Under the level aluminium tray of a drone's avionics bay hangs a battery of 340 g, 106 long across the aircraft, 68 fore and aft and 27 high. It slides in from the right-hand side, and this piece must guide it and hold it when the parachute opens, at 23 g fore and aft.

Between tray and battery lies an 11 mm foam pad, and a strap 1.5 thick runs lengthwise under the battery. Measured from the battery's middle, the tray's underside is free for 44 forward and 48 aft, and for 50 to the right and 30 to the left. The piece is fixed to that underside without holes, because a circuit board sits above. One per aircraft, 300 a year.

The battery needs a tunnel that is open at the side it enters from. A hat section gives that in one piece: two webs fore and aft, a floor, and two flanges to bond to the tray. I laser-cut 1 mm 5052-H32, which bends without cracking at an inside radius of 1, and fold it four times.

Inside it is 69 wide for the 68 battery. It is 39.5 deep, which is pad, battery and strap together. Over its flanges it measures 86, within the free length of the tray.

The section is 50 long, so the battery's ends stay free for its lead and for a hand. At 23 g the battery pushes with 77 N, 24.5 below the tray. The floor makes both webs share it: 38.5 × 24.5 / (50 × 1² / 6) = 113 MPa, against a yield near 190. The flanges give 650 mm² of flat bond, at 0.12 MPa in shear. What rules the bond is the web's moment, 38.5 × 24.5 = 943 N mm, or 18.9 for each mm of length, which prises at the flange. A flange 1 thick bends, with a stiffness of 70 000 × 1³ / 12 = 5833 N mm, so the pull gathers beside the web: on a glue line of 0.25 with a modulus of 500 MPa it peaks at 18.9 × √(500 / 0.25 / 5833) = 11 MPa. I bond it with a toughened methacrylate on abraded, degreased metal, which stretches at such a peak and doesn't crack: the bent flange offers 18.9² / (2 × 5833) = 0.03 N/mm to peel it, and it takes over 1 N/mm to tear.

The model, in build123d:

```python
"""Battery holder. A hat section under the tray; the battery slides in from the aircraft's right.

x runs to the left from the aircraft's centre plane, and the battery's middle is at x = 27: the piece reaches 37 to the right of it and 13 to the left.
y runs aft from the battery's middle, z up from the tray's underside.
"""

from build123d import *

STRAP_T = 1.5
BATTERY = (106, 68, 27)
HOLDER_X, HOLDER_T, HOLDER_FLANGE = (-10, 40), 1, 8
BATTERY_PAD = (70, 60, 11)


def length(pair):
    return pair[1] - pair[0]


LEFT = (1, 0, 0)


def bent_strip(corners, t, r):
    """The section of a strip t thick, from the corners of its middle line, with bends of inside radius r."""
    with BuildSketch() as section:
        with BuildLine():
            FilletPolyline(*corners, radius=r + t / 2)
        trace(line_width=t)
    return section.sketch


HOLDER_WEB, HOLDER_DEPTH = BATTERY[1] / 2 + 0.5 + HOLDER_T / 2, BATTERY_PAD[2] + BATTERY[2] + STRAP_T + HOLDER_T / 2
HOLDER_HALF = ((HOLDER_WEB, -HOLDER_DEPTH), (HOLDER_WEB, -HOLDER_T / 2), (HOLDER_WEB + HOLDER_FLANGE, -HOLDER_T / 2))
HOLDER_SECTION = (*((-y, z) for y, z in HOLDER_HALF[::-1]), *HOLDER_HALF)

with BuildPart() as holder:
    extrude(Plane.YZ.offset(HOLDER_X[0]) * bent_strip(HOLDER_SECTION, HOLDER_T, HOLDER_T), amount=length(HOLDER_X), dir=LEFT)

result = holder.part
```
